This is the plush skin of a toy puppy's front right leg, from the body down into a hard paw. Inside it a padded steel leaf, 22 mm wide at its narrowest, swings 25 degrees fore and aft, and the skin must not hold it back.

Measure from the ankle axis and the floor; the body's middle plane is 82 mm inward. At the bottom the cloth enters a round well of 40.4 mm bore with its floor at height 29. A 37 mm cup presses it down there. A raised pad 21 mm across in the middle must stay bare. Two 2.9 mm screws pass through at 14.5 mm either side, on a line turned out 6 degrees.

At the top it is sewn into an armhole about 50 mm across, centred some 36 mm behind the ankle and 120 mm up. A packing cord draws it in to 39 mm at height 62. Seams must hold 70 N. 200,000 a year.

A swinging leg needs slack cloth, so the sleeve is cut full: about 54 mm wide at the elbow, with slanting folds up to 5.5 mm deep that open as the leg bends. It is 1 mm plush drawn round a wrinkled last.

The cuff is 40 mm across, which slides into the well. Its hem turns inward as a flat ring at height 29, so the cup pinches cloth all the way round and doesn't depend on a few stitches. A 22 mm hole in the ring clears the raised pad. Two 3.3 mm holes let the screws pass through the hem, which then can't slip out from under the cup.

Above the paw the sleeve narrows to 39 mm where the cord goes, then sweeps back and inward to the body. It ends 27 mm from the middle plane, well inside the armhole, so there is cloth to sew.

CAD program (build123d, mm):

```python
"""Front right sleeve. x = 0 is the body's middle plane, so the ankle axis stands at x = -82, y = 0; the toes point to -y, and z = 0 is the floor."""

import math
from collections import namedtuple
from functools import cache
from itertools import dropwhile
from build123d import *

TRACK = (82, 91)
TOE_OUT = 6
PLUSH = 1
HEM_Z, CUFF_RADIUS, HEM_HOLE, HEM_EDGE = 29, 20, 22, 0.6
MOUTH_Z, MOUTH_PITCH = 54, -36  # the paw's mouth is high in front
TIE_AT = (0, 5, 62)
TIE_RADIUS = 19.5
slanted = lambda radius, pitch: radius / math.cos(math.radians(pitch))
ANKLE = (-TIE_AT[1] * math.sin(math.radians(TOE_OUT)), *TIE_AT[1:], TIE_RADIUS, TIE_RADIUS, TOE_OUT * math.sin(math.radians(MOUTH_PITCH)), MOUTH_PITCH)  # drawn in by the tie
CUFF = [(0, 0, z, CUFF_RADIUS, slanted(CUFF_RADIUS, pitch), 0, pitch) for z, pitch in ((HEM_Z, 0), ((HEM_Z + MOUTH_Z) / 2, MOUTH_PITCH / 2), (MOUTH_Z, MOUTH_PITCH))] + [ANKLE]
SLEEVE_ROWS = (CUFF + [(-3, 12, 71, 22, 22.5, -4, -28), (-7, 17, 83, 26, 25, -12, -15), (-13, 24, 96, 27, 26, -24, -4), (-25, 31, 110, 24, 25, -38, 0), (-41, 36, 120, 24, 27, -55, 0), (-58, 38, 127, 25, 27, -68, 0), (-68, 38, 130, 25, 27, -70, 0)],
               CUFF + [(2, 12, 73, 27, 25, 0, -28), (-1, 17, 87, 32, 28, -4, -15), (-3, 22, 102, 35, 31, -13, -4), (-11, 27, 118, 35, 31, -30, 0), (-32, 31, 131, 34, 31, -55, 0), (-56, 32, 136, 34, 30, -74, 0), (-72, 32, 137, 34, 30, -78, 0)])
SLEEVE_FOLDS = ([(73, -70, 4, 2, 3.5), (88, -80, 9, 5.5, 6), (106, -125, -8, 4, 4), (81, 90, -6, 3, 4), (102, 60, 8, 3.5, 4)],
                [(72, -120, -4, 2, 3.5), (81, -30, -4, 6, 5), (102, -85, 12, 7.5, 6), (123, -50, 10, 6, 4), (92, 110, -8, 4, 4.5), (113, 80, 8, 4, 4.5)])
SLEEVE_ROOT = (27, 33)  # the x at which each sleeve ends inside the torso
PAW_SCREWS = [(-14.5, 0), (14.5, 0)]
CLEARANCE = 3.3
Ring = namedtuple("Ring", "x y z half front back full_front full_back pitch lean", defaults=(2, 2, 0, 0))


def eased(rows, count):
    """Rings at even steps, on curves that pass through the given ones and never overshoot them."""
    steps = [math.hypot(math.dist(a[:3], b[:3]), max(abs(v - u) for u, v in zip(a[3:6], b[3:6]))) for a, b in zip(rows, rows[1:])]
    rates = [[(v - u) / h for u, v in zip(a, b)] for a, b, h in zip(rows, rows[1:], steps)]
    slopes = [rates[0], *([2 * p * q / (p + q) if p * q > 0 else 0 for p, q in zip(a, b)] for a, b in zip(rates, rates[1:])), rates[-1]]
    for i in range(count):
        s, k = i * sum(steps) / (count - 1), 0
        while k < len(steps) - 1 and s > steps[k]:
            s, k = s - steps[k], k + 1
        t, h = s / steps[k], steps[k]
        yield Ring(*((1 + 2 * t) * (1 - t) ** 2 * a + t * (1 - t) ** 2 * h * p + t * t * (3 - 2 * t) * b + t * t * (t - 1) * h * q for a, b, p, q in zip(rows[k], rows[k + 1], slopes[k], slopes[k + 1])))


def moved(point, way, by):
    return [p + w * by for p, w in zip(point, way)]


@cache
def lattice(rows, count, around, relief):
    """The planes of the rings, the points round each, and the way inward from each point."""
    grid, planes = [], []
    for r in eased(rows, count):
        plane, points = Plane(Pos(r.x, r.y, r.z) * Rot(r.pitch, r.lean, 0)), []
        middle, axes = tuple(plane.origin), list(zip(plane.x_dir, plane.y_dir))
        for k in range(around):
            bearing = 90 + 360 * (k + 0.5) / around
            c, s = math.cos(math.radians(bearing)), math.sin(math.radians(bearing))
            depth, full = (r.front, r.full_front) if s < 0 else (r.back, r.full_back)
            out = [u * r.half * c + v * depth * s for u, v in axes]
            points.append(moved(middle, out, (abs(c) ** full + abs(s) ** full) ** (-1 / full) - (relief(r.z, bearing) / math.hypot(*out) if relief else 0)))
        grid.append(points)
        planes.append(plane)

    def inward(i, k):
        (a, b, c), (u, v, w) = moved(grid[i][(k + 1) % around], grid[i][k - 1], -1), moved(grid[min(i + 1, count - 1)][k], grid[max(i - 1, 0)][k], -1)
        normal = (c * v - b * w, a * w - c * u, b * u - a * v)
        return [n / math.hypot(*normal) for n in normal]

    return planes, grid, [[inward(i, k) for k in range(around)] for i in range(count)]


def skinned(grid, tolerance):
    """The solid inside these rings of points."""
    skin = Face.make_surface_from_array_of_points([ring + ring[:1] for ring in grid], tol=tolerance, min_deg=3, max_deg=3)
    return Solid(Shell([skin, *(Face(Wire([edge])) for edge in skin.edges() if edge.is_closed)]))


def hull(rows, wall=0.0, count=60, around=60, relief=None, ends=(1, 1)):
    """A smooth solid through the rings, or with wall the room inside it. relief(z, bearing) sinks the surface; an end of -1 leaves the room open there."""
    planes, grid, inward = lattice(tuple(rows), count, around, relief)
    if wall:
        grid = [[moved(p, n, wall) for p, n in zip(*ring)] for ring in zip(grid, inward)]
        for i, way, end in ((0, 1, ends[0]), (-1, -1, ends[1])):
            lid = planes[i].offset(way * end * wall)
            height = lambda p: (Vector(p) - lid.origin).dot(lid.z_dir)
            grid = grid[::way]
            grid = ([[moved(p, lid.z_dir, -height(p)) for p in grid[0]]] + list(dropwhile(lambda ring: min(way * height(p) for p in ring) < 0.01, grid[1:])))[::way]
    return skinned(grid, 0.06)


def off(bearing, aim):
    """Degrees from aim to bearing, the short way round."""
    return (bearing - aim + 180) % 360 - 180


@cache
def sleeve(rear, wall=0.0):
    """The left one, about its ankle's y."""

    def wrinkles(z, bearing):
        return sum(depth * math.exp(-((z - at - slant * math.sin(math.radians(off(bearing, aim)))) / width) ** 2 - (off(bearing, aim) / 65) ** 2) for at, aim, slant, depth, width in SLEEVE_FOLDS[rear])

    return hull([Ring(TRACK[rear] + x, y, z, a, b, b, pitch=pitch, lean=lean) for x, y, z, a, b, lean, pitch in SLEEVE_ROWS[rear]], wall, 140, 60, wrinkles)


def toed_out(points):
    """Points of a left paw, as they lie about its ankle."""
    return [tuple((Rot(0, 0, TOE_OUT) * Pos(point)).position)[:2] for point in points]


def hem_holes(rear):
    return [(TRACK[rear], 0, HEM_HOLE), *((TRACK[rear] + x, y, CLEARANCE) for x, y in toed_out(PAW_SCREWS))]


@cache
def left_sleeve(rear):
    outside, inside = sleeve(rear), sleeve(rear, PLUSH)
    with BuildPart() as piece:
        add(outside)
        add(inside, mode=Mode.SUBTRACT)
        split(bisect_by=Plane.YZ.offset(SLEEVE_ROOT[rear]))
        for x, y, diameter in hem_holes(rear):  # the hem is gathered under the cuff clamp, and the paw's screws pass through it
            with Locations((x, y, HEM_Z)):
                Cylinder(diameter / 2, 4 * PLUSH, mode=Mode.SUBTRACT)
        with BuildSketch(Plane.XZ.shift_origin((TRACK[rear], 0, HEM_Z))):
            Polygon((CUFF_RADIUS - HEM_EDGE - 1, -1), (CUFF_RADIUS + 1, -1), (CUFF_RADIUS + 1, HEM_EDGE + 1), align=None)
        revolve(axis=Axis((TRACK[rear], 0, 0), (0, 0, 1)), mode=Mode.SUBTRACT)
    return piece.part


part = left_sleeve(0)

with BuildPart() as piece:
    add(part)
    mirror(about=Plane.YZ, mode=Mode.REPLACE)

result = piece.part
```
